Robot wheels of ours run on small free-turning rollers, and each roller needs a rigid core. A TPU tread is moulded round it over its full length, barrel-shaped, 34 mm across in the middle and 23.5 mm at the ends.

The roller spins on a fixed 8 mm axle between two supports 104 mm apart. At each end there is a drawn cup needle bearing, 8 × 12 × 10 mm, sunk 0.5 mm below the end face, and a thrust washer 1 mm thick, 8.2 × 16 mm. Leave 0.4 mm of end play in all.

The worst load is 840 N across the middle, and the tread also gets pushed along the axle. Each robot takes 48, so we need 4,800 a year.

The core is a plain turned tube of 6061-T6, light and quick to make from bar. Its length follows from the supports: 104 less two washers and 0.4 mm of play is 101.6 mm.

It is 16 mm outside, the same as the washers, which leaves 3.75 mm of tread at the ends. The bore is 10 mm and clears the axle by 1 mm all round. At each end a 12 mm seat, 10.5 mm deep, takes the needle bearing, and its shoulder stops the cup at the right depth.

With 420 N on each bearing, 45.3 mm from the middle, the bending stress there is about 56 MPa.

A bond alone might let the tread creep along, so two grooves 3 mm wide and 0.6 mm deep lock it. They lie 13 to 16 mm from the ends, beyond the bearing seats, where 2.4 mm of wall remains.

The model, in CadQuery:

```python
"""Roller core."""

import cadquery as cq

ROLLER_LENGTH = 101.6
ROLLER_CORE = 16
ROLLER_BORE = 10
NEEDLE_SEAT = 12
NEEDLE_WIDTH = 10
NEEDLE_SUNK = 0.5
TREAD_KEY = (14.8, 3, 16)  # grooves in the core that lock the tread: diameter, width, far flank from the end


def tread_key():
    floor, width, flank = TREAD_KEY
    return (
        cq.Workplane("XY", origin=(0, 0, ROLLER_LENGTH / 2 - flank))
        .circle((ROLLER_CORE + 1) / 2)
        .circle(floor / 2)
        .extrude(width)
    )


NEEDLE_FLOOR = ROLLER_LENGTH / 2 - NEEDLE_SUNK - NEEDLE_WIDTH

needle_seat = (
    cq.Workplane("XY", origin=(0, 0, NEEDLE_FLOOR))
    .circle(NEEDLE_SEAT / 2)
    .extrude(NEEDLE_SUNK + NEEDLE_WIDTH)
)

core = (
    cq.Workplane("XY", origin=(0, 0, -ROLLER_LENGTH / 2))
    .circle(ROLLER_CORE / 2)
    .circle(ROLLER_BORE / 2)
    .extrude(ROLLER_LENGTH)
    .cut(needle_seat)
    .cut(needle_seat.mirror("XY"))
    .faces("<Z or >Z")
    .edges(cq.selectors.RadiusNthSelector(0))
    .chamfer(0.3)
    .cut(tread_key())
    .cut(tread_key().mirror("XY"))
)

result = core
```
